- Job: the floor of a racing quadcopter frame, tying four arms below it to a metal brace above.
- Datum: frame centre, x right, y forward, in mm.
- Arm screws, M3: (±5, ±4.7), (±22, ±4.7), (±16.5, ±24.2). Board screws, M3: (±15.25, ±15.25).
- The arm roots end at x = ±26.5, where their faces should run flush with this part.
- Standoffs, 5 mm across with M3 screws: (±14.75, 74) and (±14.25, −62).
- Two camera side plates, 1.5 mm thick, drop in square tabs just under 6 mm long, centred on x = ±16.6 at y = 43.2 and 65.8.
- Loads: a hard landing puts 44 N on the rear standoff pair. The arms and brace support this part out to y = ±27.
- Low mass matters. Outdoor use, wet grass.
- 1,500 a year.

The rear standoffs overhang the supported middle by 35 mm, so the tail decides the section. I use 2 mm carbon/epoxy twill, booked under the shop's phenolic laminate grade, drilled and routed from sheet in one set-up.

The middle bulges to 53 mm wide to meet the arm roots flush, then blends into a narrow nose and tail on radii of 80 to 90 mm. Three front windows and a square rear opening save mass. An X with a hub crosses the rear opening and braces its sides against racking. Ignoring the X, the sides see 44 N × 28 mm over 16 mm of width, about 115 MPa against 600 MPa strength.

All twenty screw holes are plain 3.2 mm. The tab slots are 1.7 mm wide with relieved ends, because a round cutter would otherwise leave corners that stop a square tab. That leaves only 0.95 mm of edge outside the front reliefs.

CAD program (CadQuery, mm):

```python
"""Bottom plate. Clamped between the arms and the brace."""

from math import sqrt
import cadquery as cq

CLEARANCE = 3.2  # ISO 273 close fit
BOTTOM_T = 2
STACK = 30.5  # standard flight controller pattern, 30.5 x 30.5 M3
BAR_Y = 4.7
INNER_HOLE = (5, BAR_Y)
OUTER_HOLE = (22, BAR_Y)
STACK_HOLE = (STACK / 2, STACK / 2)
TIP_HOLE = (16.5, 24.2)
FRONT_POST = (14.75, 74)
REAR_POST = (14.25, -62)
BOTTOM_FRONT = 78.5
BOTTOM_MID_W = 53
BOTTOM_FRONT_W = 37.5
BOTTOM_REAR_W = 35.5
BULGE_R = 85
FRONT_BLEND_R = 90
REAR_BLEND_R = 80
BOTTOM_CORNER_R = 3
TAIL_BLEND_R = 6
WINDOW = (20, 10)
WINDOW_Y = 51
WINDOW_PITCH = 14
WINDOWS = 3
CROSS_Y = -38.5
CROSS_SIZE = 24
CROSS_RIB = 2.3
CROSS_HUB = 7.5
SHARP_R = 0.5
TAB_SLOT = (1.7, 6)
TAB_RELIEF = (2.4, 1)
TAB_X = 16.6
TAB_YS = (43.2, 65.8)
REAR_EAR_R = 4.3


def both_sides(*points):
    return [(side * x, y) for x, y in points for side in (1, -1)]


def all_quarters(*points):
    return [(x, end * y) for end in (1, -1) for x, y in both_sides(*points)]


def blend_ends(edge_x, centre, radius, blend_r, end):
    """Where a blend touches the straight edge at edge_x and the arc about centre."""
    dx = edge_x + blend_r - centre[0]
    dy = end * sqrt((radius + blend_r) ** 2 - dx**2)
    share = radius / (radius + blend_r)
    return (edge_x, centre[1] + dy), (centre[0] + share * dx, centre[1] + share * dy)


STACK_HOLES = all_quarters(STACK_HOLE)
LONG_POSTS = both_sides(FRONT_POST, REAR_POST)
SHORT_POSTS = both_sides(TIP_HOLE)
ARM_SCREWS = [hole for hole in all_quarters(INNER_HOLE, OUTER_HOLE, TIP_HOLE) if hole not in SHORT_POSTS]
TAB_SLOTS = both_sides(*[(TAB_X, y) for y in TAB_YS])


def cross_window():
    """One of the four windows that leave an X with a square hub."""
    rib = CROSS_RIB / sqrt(2)
    inner, outer = CROSS_HUB / 2, CROSS_SIZE / 2
    return (
        cq.Workplane("XY")
        .polyline([(rib - inner, inner), (inner - rib, inner), (outer - rib, outer), (rib - outer, outer)])
        .close()
        .extrude(BOTTOM_T)
        .edges("|Z")
        .fillet(SHARP_R)
    )


bulge_x = BULGE_R - BOTTOM_MID_W / 2
bulge_centre = (-bulge_x, 0)
front_edge, front_bulge = blend_ends(BOTTOM_FRONT_W / 2, bulge_centre, BULGE_R, FRONT_BLEND_R, 1)
rear_edge, rear_bulge = blend_ends(BOTTOM_REAR_W / 2, bulge_centre, BULGE_R, REAR_BLEND_R, -1)
tail_edge, tail_ear = blend_ends(BOTTOM_REAR_W / 2, REAR_POST, REAR_EAR_R, TAIL_BLEND_R, 1)

# Right half of the outline, from front to rear
plate = (
    cq.Workplane("XY")
    .moveTo(0, BOTTOM_FRONT)
    .lineTo(BOTTOM_FRONT_W / 2 - BOTTOM_CORNER_R, BOTTOM_FRONT)
    .tangentArcPoint((BOTTOM_FRONT_W / 2, BOTTOM_FRONT - BOTTOM_CORNER_R), relative=False)
    .lineTo(*front_edge)
    .tangentArcPoint(front_bulge, relative=False)
    .threePointArc((BOTTOM_MID_W / 2, 0), rear_bulge)
    .tangentArcPoint(rear_edge, relative=False)
    .lineTo(*tail_edge)
    .tangentArcPoint(tail_ear, relative=False)
    .threePointArc((REAR_POST[0] + REAR_EAR_R, REAR_POST[1]), (REAR_POST[0], REAR_POST[1] - REAR_EAR_R))
    .lineTo(0, REAR_POST[1] - REAR_EAR_R)
    .mirrorY()
    .extrude(BOTTOM_T)
)

windows = (
    cq.Workplane("XY", origin=(0, WINDOW_Y, 0))
    .rarray(1, WINDOW_PITCH, 1, WINDOWS)
    .rect(*WINDOW)
    .extrude(BOTTOM_T)
    .edges("|Z")
    .fillet(SHARP_R)
)
plate = plate.cut(windows)

for angle in (0, 90, 180, 270):
    plate = plate.cut(cross_window().rotate((0, 0, 0), (0, 0, 1), angle).translate((0, CROSS_Y, 0)))

# A slot with a relief at each end, so that a square tab seats
relief_pitch = TAB_SLOT[1] - TAB_RELIEF[1]
reliefs = [(x, y + end * relief_pitch / 2) for x, y in TAB_SLOTS for end in (1, -1)]
plate = plate.pushPoints(TAB_SLOTS).rect(TAB_SLOT[0], relief_pitch).cutThruAll()
plate = plate.pushPoints(reliefs).slot2D(*TAB_RELIEF).cutThruAll()

result = (
    plate.pushPoints(ARM_SCREWS + STACK_HOLES + SHORT_POSTS + LONG_POSTS)
    .circle(CLEARANCE / 2)
    .cutThruAll()
)
```
